- Front and sides of a prosthetic knee's shin cover. It takes knocks from kerbs and furniture. Datum: the leg's centre line at the lower connector's end; x forward, z up.
- Frame: two M3 threads facing forward at x 30, y ±22.6, z 187. A 3 mm hole, 4 mm deep, faces forward at x 13, y 0, z 33.5. Walls at y ±26, with pads to ±28.5 round z 61.
- Ankle cover: a tab on each wall, outer face at y ±28.2, rear edge at x -11.5.
- Above the shell, a band goes round the front of the frame and hides what lies behind it. Its lower edge rises from z 168 at the nose to z 182 at the sides, where two arm covers go on. A calf cover meets the shell behind.
- Width: 45 mm each side.
- No fastener in sight; off for service without damage.
- 400 a year for five years, at the lowest total cost, tools included.

Over 2,000 pieces a large cover repays a mould. PC-ABS takes knocks and comes out in its final colour, without paint.

The shell is shaped like a cup that widens upward, so the core draws out along the shin. The flanks lean by 1 degree or more and the front by much more: the leg's own taper is the draft. The wall is 2.2 mm. The bevel on the upper edge is only 0.5 mm deep and 1 mm high, which leaves about 1 mm at the nose and more at the sides. A bevel 1.9 mm deep and 3.3 mm high would take nearly all of the wall: forward of x 20 the rim would be 0.2 mm thick or less, and sharp at the nose, so it would fill badly and chip at a knock.

Three hidden holds replace visible screws. Two ears rise to z 191 in front of the frame, under the band, and take the M3 screws. Low down, a post bears on the frame, and its coned peg finds the 3 mm hole. At the rear edges, 0.8 mm barbs snap behind the ankle cover's tabs; a spatula in the seam lifts them off. Pins in the mould form the ears' holes and a slide forms the post. The inside is relieved round the frame's pads, which thins the wall to about 1 mm at a small spot on each side, at x 11.6, z 52.

CAD program (CadQuery, mm):

```python
"""Shin shell. Moulded along z: its taper is its draft."""

import math
import cadquery as cq

PIVOT_X, PIVOT_Z = 2.5, 61  # centre of the frame's pads
CLEAR = {2: 2.4, 2.5: 2.9, 3: 3.4, 5: 5.5, 8: 8.4}
BASE_SLOPE_Z = 36
BASE_FRONT = 13
FRAME_FRONT = 30
WALL_OUT = 26
PIVOT_OUT = 28.5
PIVOT_PAD_R = 9
PIVOT_STEP_Z = 71
PIVOT_RAMP = 10
BRIDGE_Z = (176, 196)
ANKLE_SCREW = (-6, 46.5)
SHELL_SCREW = (22.6, 187)
PEG_D, PEG_L, PEG_CONE, SHELL_PEG_Z = 3, 4, 1.5, 33.5
SKIN = 2.2
TAB_T = 2.2
WIDEST_X, TAIL_X, FAR = -8, -45, 90
SHIN_ROWS = [(18, 27.8, 30.4, 29, 2.2, 2.7), (39, 30.2, 31.5, 30, 2.2, 2.7), (60, 33.4, 33, 31.1, 2.15, 2.6), (81, 36.8, 34.6, 32.1, 2.1, 2.55), (102, 41.1, 36, 33, 2.03, 2.52),
             (123, 46.9, 37.2, 33.8, 1.92, 2.48), (144, 53.7, 38.1, 34.5, 1.79, 2.46), (165, 61.6, 38.8, 35, 1.63, 2.46), (186, 69.5, 39.3, 35.4, 1.48, 2.46)]
SHELL_TOP = [(70, 163.6), (58.7, 168), (46, 173.6), (39.7, 176.8), (33.6, 179.8), (28.4, 181.7), (22.3, 182.7), (15.4, 181.7), (11, 179.8), (6.4, 177.2)]
SHELL_EDGE = [(6.4, 173), (-0.6, 164.6), (-14.5, 150.3), (-27, 138), (-33.2, 130.5), (-37.2, 124), (-40, 116), (-41.4, 101.5), (-41.2, 90), (-40, 79), (-38, 68.6),
              (-34.8, 58.3), (-31, 50.8), (-24, 41.7), (-16.4, 35.9), (-8.7, 32), (2.6, 28.6), (14.4, 26.7), (25, 26), (36, 25.9)]
RIM_IN, RIM_DROP, RIM_FADE_X = 0.5, 1, 20  # a small bevel, which leaves about 1 of rim at the nose
DRAFT, FIN_T, FIN_Y, FIN_TOP, POST_L, SHELL_PLAY = 0.6, 1.4, (19, 26.5), 191, 15.3, 0.1
CATCH_BARB, CATCH_PLAY, CATCH_RAMP, CATCH_TOP = 0.8, 0.15, 30, 41
TAB_W = 11


def shifted(points, by):
    """A run of points moved square to itself, to the left of its direction."""
    out = []
    for k, (x, y) in enumerate(points):
        here = cq.Vector(x, y)
        before = here - cq.Vector(*points[max(k - 1, 0)])
        after = cq.Vector(*points[min(k + 1, len(points) - 1)]) - here
        if before.Length and after.Length:
            way = (before * after.Length**2 + after * before.Length**2).normalized()
        else:
            way = (before + after).normalized()
        out.append((x - by * way.y, y + by * way.x))
    return out


def both(shape):
    """A feature of the +y side and its twin."""
    return cq.Workplane(obj=shape).mirror("XZ", union=True)


def row_at(rows, at):
    """A table's row between two of its own."""
    k = min(max(sum(r[0] <= at for r in rows), 1), len(rows) - 1)
    share = (at - rows[k - 1][0]) / (rows[k][0] - rows[k - 1][0])
    return [a + (b - a) * share for a, b in zip(rows[k - 1], rows[k])]


def plan(row, inset=0.0, steps=14):
    """Evenly spaced points of a plan section, from the left rear round the nose to the right rear."""
    _, front, half, tail, full, blunt = row
    turns = [math.pi / 2 * k / 200 for k in range(201)]
    fine = [(WIDEST_X + (front - WIDEST_X) * abs(math.cos(t)) ** (2 / full), half * math.sin(t) ** (2 / blunt)) for t in turns]
    fine += [(WIDEST_X - k, half - (half - tail) * (k / (WIDEST_X - TAIL_X)) ** 2) for k in range(1, 46)]
    run = [(0, *fine[0])]
    for a, b in zip(fine, fine[1:]):
        run.append((run[-1][0] + math.dist(a, b), *b))
    left = [tuple(row_at(run, run[-1][0] * k / steps)[1:]) for k in range(steps + 1)]
    return shifted(left[:0:-1] + [(x, -y) for x, y in left], -inset)


def hoop(points):
    points = [cq.Vector(*p) for p in points]
    curve = cq.Edge.makeSpline(points, parameters=list(range(len(points))))
    return cq.Wire.assembleEdges([curve, cq.Edge.makeLine(points[-1], points[0])])


def body(rows, inset=0.0):
    """A smooth solid through plan sections."""
    return cq.Workplane(obj=cq.Solid.makeLoft([hoop([(x, y, row[0]) for x, y in plan(row, inset)]) for row in rows]))


def shell_rim():
    """All that lies inside the bevel on the shell's upper edge."""
    edge, line = SHELL_TOP[::-1], []
    for k in range(len(plan(SHIN_ROWS[0]))):
        z = SHELL_TOP[1][1]
        for _ in range(3):
            row = row_at(SHIN_ROWS, z - RIM_DROP)
            z = row_at(edge, max(plan(row)[k][0], RIM_FADE_X))[1]
        line.append((plan(row, -2 * RIM_IN)[k], plan(row, 2 * RIM_IN)[k], z))
    return cq.Solid.makeLoft([hoop([(*wide, 10) for wide, _, _ in line]), hoop([(*wide, z - 3 * RIM_DROP) for wide, _, z in line]),
                              hoop([(*narrow, z + RIM_DROP) for _, narrow, z in line]), hoop([(*narrow, 200) for _, narrow, _ in line])], True)


def shell_outline():
    return (
        cq.Workplane("XZ")
        .spline(SHELL_TOP)
        .lineTo(*SHELL_EDGE[0])
        .spline(SHELL_EDGE[1:], includeCurrent=True)
        .lineTo(SHELL_TOP[0][0], SHELL_EDGE[-1][1])
        .close()
        .extrude(FAR, both=True)
    )


TAB_Y = (WALL_OUT, WALL_OUT + TAB_T)


def shell_fins(outer, low):
    """Two ribs inside the shell, which rise as ears in front of the frame."""
    slope, sections = math.tan(math.radians(DRAFT)), []
    for z in (low, FIN_TOP):
        grow = slope * (FIN_TOP - z)
        back = FRAME_FRONT + slope * (z - BRIDGE_Z[0] - 2)
        x, y = (back, back + FIN_T + 2 * grow), (FIN_Y[0] - grow, outer + grow)
        sections.append(cq.Wire.makePolygon([cq.Vector(x[0], y[0], z), cq.Vector(x[1], y[0], z), cq.Vector(x[1], y[1], z), cq.Vector(x[0], y[1], z)], close=True))
    return both(cq.Solid.makeLoft(sections, True))


def shell_inside():
    """The hollow of the shell, relieved for the frame's corners."""
    inside = body(SHIN_ROWS, SKIN)
    for front, half, low in ((BASE_FRONT, WALL_OUT, BASE_SLOPE_Z - 2), (PIVOT_X + PIVOT_PAD_R, PIVOT_OUT, PIVOT_Z - PIVOT_PAD_R)):
        height = PIVOT_STEP_Z + PIVOT_RAMP - low
        grow = height * math.tan(math.radians(DRAFT))
        relief = (
            cq.Workplane("XY", origin=(0, 0, low))
            .rect(2 * (front + SHELL_PLAY), 2 * (half + SHELL_PLAY))
            .workplane(offset=height)
            .rect(2 * (front + SHELL_PLAY + grow), 2 * (half + SHELL_PLAY + grow))
            .loft(ruled=True)
        )
        inside = inside.union(relief)
    return inside


def shell_catches():
    """Barbs that snap behind the ankle cover's tabs; a spatula in the seam lifts them off."""
    x, y, low, far = ANKLE_SCREW[0] - TAB_W / 2 - CATCH_PLAY, TAB_Y[1] - CATCH_BARB, SHIN_ROWS[0][0], 6
    ramp, sections = math.radians(CATCH_RAMP), []
    for z in (low, CATCH_TOP):
        grow = math.tan(math.radians(DRAFT)) * (CATCH_TOP - z)
        rear = x - 1 - grow * math.tan(ramp / 2)
        points = [(x + grow, y - grow), (x + grow, y + far), (rear - (far + grow) / math.tan(ramp), y + far), (rear, y - grow)]
        sections.append(cq.Wire.makePolygon([cq.Vector(*p, z) for p in points], close=True))
    return both(cq.Solid.makeLoft(sections, True))


def shell_post():
    """It bears on the frame's base, where its coned peg finds the hole."""
    r = PEG_D / 2 - 0.1
    return (
        cq.Workplane("XY", origin=(BASE_FRONT, 0, SHELL_PEG_Z))
        .polyline([(0.5 - PEG_L, 0), (0.5 - PEG_L, 0.5), (0.5 + PEG_CONE - PEG_L, r), (0, r), (0, r + 0.5), (POST_L, r + 0.7), (POST_L, 0)])
        .close()
        .revolve(360, (0, 0, 0), (1, 0, 0))
    )


screw_holes = (
    cq.Workplane("YZ", origin=(FRAME_FRONT + FIN_T + 0.14, 0, SHELL_SCREW[1]))
    .pushPoints([(SHELL_SCREW[0], 0), (-SHELL_SCREW[0], 0)])
    .circle(CLEAR[3] / 2)
    .extrude(2 * FIN_T, both=True)
)

room = shell_inside().cut(shell_fins(FAR, PIVOT_Z)).cut(shell_catches())
shell = (
    body(SHIN_ROWS)
    .intersect(shell_outline())
    .intersect(cq.Workplane(obj=shell_rim()))
    .cut(room)
    .union(shell_fins(FIN_Y[1], BRIDGE_Z[0]))
    .union(shell_post())
    .cut(screw_holes)
)

result = shell
```
